- Closes the open side of a belt drive head and supports the outer end of its pulley.
- Datum: the head's side face; y from its back face, z from its underside.
- Head outline: 163 × 125, front top corner R 14. Its top wall is 12 thick and its front wall 10.
- Screws: M4 at y 13 and 150, z 10 and 115.
- Pulley: 25 mm journal on the axis y 90, z 56.5, ending 1 mm inside the side face. It runs in a 6805 ball bearing, 25 × 37 × 7, flush with its end and against a 28 mm shoulder 8 mm inside the face. The pulley itself stands against a shoulder of the gearbox's shaft.
- A gearbox already carries the shaft, so its true place may differ by some tenths.
- Room: the pulley's rim starts 61.5 mm inside the face.
- Load: 1080 N peak drive force plus belt tension, shared with the gearbox.
- Indoor dust. 500 a year.

The gearbox fixes the shaft, so a cover located by its own screws would force the third bearing out of line. This cover finds its place on the pulley instead. Its 5.5 mm holes let it float 0.75 mm each way on the M4 screws. Once it is centred, two 4 mm holes are reamed together with the head, one into the top wall and one into the front wall, and pinned.

I mill it from 6061-T6 plate. The panel is 4 mm thick and closed outside, which keeps dust out. A 50 mm boss reaches 8 mm inward and holds the bearing with 6.5 mm of wall. A relief 33 mm across behind the seat lets only the outer ring touch the shoulder. Even twice the 1080 N, to allow for belt tension, would press the seat with just 2160 / (37 × 7) = 8.3 N/mm².

The seat's shoulder lies 0.5 mm inside the face. At 1 mm, level with the journal's end, it would leave 8 - 1 = 7 mm to the pulley's shoulder, which is just the bearing's width. If the shaft then stood some tenths further out, the cover's screws would press on the gearbox through the bearing. At 0.5 mm the bearing has 8 - 0.5 - 7 = 0.5 mm of play endways, so that the outer ring can slide to its place as the cover goes on.

CAD program (FreeCAD, mm):

```python
"""Bearing cover. x = 0 is the head's side face, with the outside toward +X. y = 0 is its back face and the front lies toward -Y, so the brief's y is negative here."""

import FreeCAD as App
import Part
from FreeCAD import Vector

BEARING_PLAY = 0.03
END_PLAY = 0.5  # between the bearing and the seat's shoulder, for a shaft that stands further out
BEARINGS = {"6805": dict(outer=37, width=7)}
END_PLATE = dict(height=125)
HEAD = dict(depth=163, nose=14, cover=4, pulley_y=-90, bearing_boss=50, dowels=((-90, 119), (-158, 56.5)))
PULLEY = dict(z=56.5)
X = Vector(1, 0, 0)


def round_corner(shape, y, z, radius):
    """Rounds the edge along X that passes through (y, z)."""
    edges = [e for e in shape.Edges
             if all(abs(v.Y - y) < 1e-4 and abs(v.Z - z) < 1e-4 for v in e.Vertexes)]
    return shape.makeFillet(radius, edges)


def boss(at, along, d, length):
    return Part.makeCylinder(d / 2, length, Vector(*at), along)


def drill(spots, d, depth):
    """Cutters for through holes from the cover's outside."""
    return [Part.makeCylinder(d / 2, depth + 0.6, Vector(HEAD["cover"], y, z), -X) for y, z in spots]


HEAD_COVER_SPOTS = [(y, z) for y in (-13, 13 - HEAD["depth"]) for z in (10, END_PLATE["height"] - 10)]

b = BEARINGS["6805"]
cover = Part.makeBox(HEAD["cover"], HEAD["depth"], END_PLATE["height"], Vector(0, -HEAD["depth"], 0))
cover = round_corner(cover, -HEAD["depth"], END_PLATE["height"], HEAD["nose"])
cover = round_corner(cover, -HEAD["depth"], 0, 3)
cover = cover.fuse(boss((0, HEAD["pulley_y"], PULLEY["z"]), -X, HEAD["bearing_boss"], b["width"] + 1)).removeSplitter()
cover = cover.cut(boss((END_PLAY - 1, HEAD["pulley_y"], PULLEY["z"]), -X, b["outer"] + BEARING_PLAY, b["width"] + END_PLAY))
cover = cover.cut(boss((0, HEAD["pulley_y"], PULLEY["z"]), -X, b["outer"] - 4, 1))

screws = drill(HEAD_COVER_SPOTS, 5.5, HEAD["cover"])
dowels = drill(HEAD["dowels"], 4, HEAD["cover"])
cover = cover.cut(Part.makeCompound(screws + dowels)).removeSplitter()

result = cover
Part.show(result)
```
